- A quadcopter's front and rear arms on one side need a link, so that a knock on one motor is shared by both arms.
- Datum: midway between the two fixing points, y along the craft, mm.
- Each arm offers an M3 bolt at y = ±93.0, pointing down through its flat underside. Both undersides are level.
- The bolt's tip is 8 mm below the arm, and its lock nut takes 4 mm of that.
- Load: 36 N along the link, push or pull, when a motor takes 50 N in a bad landing.
- Mass counts, as the craft flies.
- 4,000 a year; carbon sheet can't be had.

Push is the harder case, because a thin strip buckles long before it crushes. The bolt leaves 4 mm for the strip; I take 3 mm of phenolic laminate. With 8.2 mm of width in the middle it buckles at π² x 8,000 x 18.5 / 186² = 42 N even if its ends could tilt freely. They are bolted flat against the arms, so the real limit is higher than that.

Towards the ends the strip flares to about 15 mm at the bolts. The inner edge stays straight, 1.7 mm from the bolt holes, and the outer edge does the widening. Each end also has a slot 2.4 mm wide.

It is a flat part, so it is routed from sheet. The holes are 3.2 mm with a lead-in on the upper face, where the bolts enter. The two ends match, so one part serves both sides of the craft.

CAD program (build123d, mm):

```python
"""Side brace. x and y count from the middle of the craft, so the brief's datum lies at x = 118.6, y = 0; the underside is at z = 0."""

import math
from build123d import *

MOTOR_X, MOTOR_Y = 139.5, 119  # 367 mm from motor to motor across the diagonal
ARM_ANGLE = 35
BRACE_T = 3
M3_HOLE = 3.2
LEAD_IN, DRILLED_MAX = 0.3, 5  # the chamfer at a mouth; a plate's holes under this size are drilled
BRACE_BOLT = (-32, -9.3)
BRACE_SIDE = [(123.5, 33, 60), (132, 106.5, 3), (115.3, 97.5, 3)]  # the ends lie under the arms
BRACE_SLOT, BRACE_SLOT_W = ((125.2, 74), (126.8, 88)), 2.4
SIDES = (1, -1)


def outline(corners):
    """A face from corners (x, y, radius): straight edges, each corner rounded to its radius."""
    points, arcs = [Vector(x, y) for x, y, _ in corners], []
    for k, (corner, (_, _, radius)) in enumerate(zip(points, corners)):
        back, on = (points[k - 1] - corner).normalized(), (points[(k + 1) % len(points)] - corner).normalized()
        half = math.radians(back.get_angle(on)) / 2
        reach = radius / math.tan(half)
        arcs.append((corner + back * reach, corner + (back + on).normalized() * (radius / math.sin(half) - radius), corner + on * reach))
    edges = []
    for before, arc in zip(arcs[-1:] + arcs, arcs):
        edges.append(Edge.make_line(before[2], arc[0]))
        if (arc[0] - arc[2]).length > 1e-6:
            edges.append(Edge.make_three_point_arc(*arc))
    face = Face(Wire(edges))
    return face if face.normal_at().Z > 0 else -face


def both_ends(corners):
    """The corners of the +y end, after their mirror image."""
    return [(x, -y, r) for x, y, r in reversed(corners) if y] + corners


def on_arm(along, across=0):
    """A point of the rear left arm, in the frame's x and y."""
    point = Vector(along, across).rotate(Axis.Z, ARM_ANGLE)
    return MOTOR_X + point.X, MOTOR_Y + point.Y


def mouths(plate):
    """The edges of a plate's drilled holes."""
    return plate.edges().filter_by(GeomType.CIRCLE).filter_by(lambda edge: edge.is_closed and edge.radius < DRILLED_MAX / 2)


with BuildPart() as brace:
    with BuildSketch():
        add(outline(both_ends(BRACE_SIDE)))
        for end in SIDES:
            a, b = (Vector(x, end * y) for x, y in BRACE_SLOT)
            SlotCenterPoint((a + b) / 2, b, BRACE_SLOT_W, mode=Mode.SUBTRACT)
    extrude(amount=BRACE_T)
    x, y = on_arm(*BRACE_BOLT)
    with Locations((x, y), (x, -y)):
        Hole(M3_HOLE / 2)
    chamfer(mouths(brace).group_by(Axis.Z)[-1], LEAD_IN)

result = brace.part
```
